In a robot's sealed control box, one circuit board and two radios should sit on one carrier. The carrier is screwed into the box first, and they are then screwed to it there. Design the carrier.

Datum is the box's centre; x across, y along. The box has four bosses with M4 threads at (±64, −100) and (±64, 135), 4 mm above its floor. Its walls leave ±76 mm in x, and its corner posts ±154 mm in y.

The board, 140 × 190 mm, has M3 holes at (±65, −134), (±65, 34), (0, −104) and (0, 10), and needs 6 mm of air below it. The radios, 0.22 kg each, have M4 holes at (±28, 48) and (±28, 144). All screws must go in from above. Tracks shake it constantly; it stays dry. Sixty a year.

Everything has to be screwed from above, with only 4 mm under the carrier, so loose nuts are out. I use a steel sheet that takes press-in hardware: standoffs for the board, and M4 clinch nuts, whose 2 mm bodies fit below.

The sheet is 2 mm S235, laser-cut and zinc-plated. Steel grips such hardware firmly when the tracks shake it. It measures 148 × 304 mm with 4 mm corners, which leaves 2 mm on every side between walls and posts.

The six board holes are 4.2 mm. Standoffs 8 mm long, flush below, leave 6 mm of air above the sheet. Two of them stand under the board's middle, so it can't drum. The four radio holes are 5.4 mm for the clinch nuts, and four 4.5 mm holes take the screws into the box's bosses. The two at y = −100 lie under the board, so the carrier must be screwed down before the board goes on, and the board must come off before the carrier can. There are no folds: the bosses and standoffs stiffen it enough, and flat it goes in without tilting.

The part in build123d (millimetres):

```python
"""Mounting plate."""

from build123d import *

SIDES = (1, -1)
CLEAR = {3: 3.4, 4: 4.5, 5: 5.5, 6: 6.6, 8: 9, 10: 11, 12: 13.5, 16: 18}  # clearance holes, ISO 273 medium up to M12
CLINCH = {4: 5.4, 5: 6.4, 6: 8.7}  # holes for self-clinching nuts
MOUNTING_PLATE, MOUNTING_T = (148, 304), 2
MAIN_BOARD_Y = -56
MAIN_BOARD_HOLES = [(x, y) for x in (-65, 65) for y in (-78, 90)] + [(0, -48), (0, 66)]


def within(outer, inner):
    return [a * b for a in outer for b in inner]


def block(x, y, z, r=0, about=Axis.Z, mode=Mode.ADD):
    """A box between the limits (from, to) on each axis; its edges along about are rounded by r."""
    (x0, x1), (y0, y1), (z0, z1) = sorted(x), sorted(y), sorted(z)
    solid = Solid.make_box(x1 - x0, y1 - y0, z1 - z0, Plane(origin=(x0, y0, z0)))
    add(solid.fillet(r, solid.edges().filter_by(about)) if r else solid, mode=mode)


def holes(places, d, depth, above=1.0):
    """Drills down the z axis of each place."""
    add([Solid.make_cylinder(d / 2, depth + above, Plane(origin=(0, 0, -depth))).moved(p) for p in places], mode=Mode.SUBTRACT)


PLATE_SCREWS = [Pos(s * 64, y, MOUNTING_T) for s in SIDES for y in (-100, 135)]
BOARD_POSTS = [Pos(x, MAIN_BOARD_Y + y, MOUNTING_T) for x, y in MAIN_BOARD_HOLES]
RADIOS = [Pos(s * 28, 96, MOUNTING_T) for s in SIDES]
RADIO_SCREWS = [Pos(0, s * 48, 4) for s in SIDES]

with BuildPart() as part:
    block(*[(-size / 2, size / 2) for size in MOUNTING_PLATE], (0, MOUNTING_T), 4)
    holes(PLATE_SCREWS, CLEAR[4], MOUNTING_T)
    holes(BOARD_POSTS, 4.2, MOUNTING_T)
    holes(within(RADIOS, RADIO_SCREWS), CLINCH[4], 4 + MOUNTING_T)

result = part.part
```
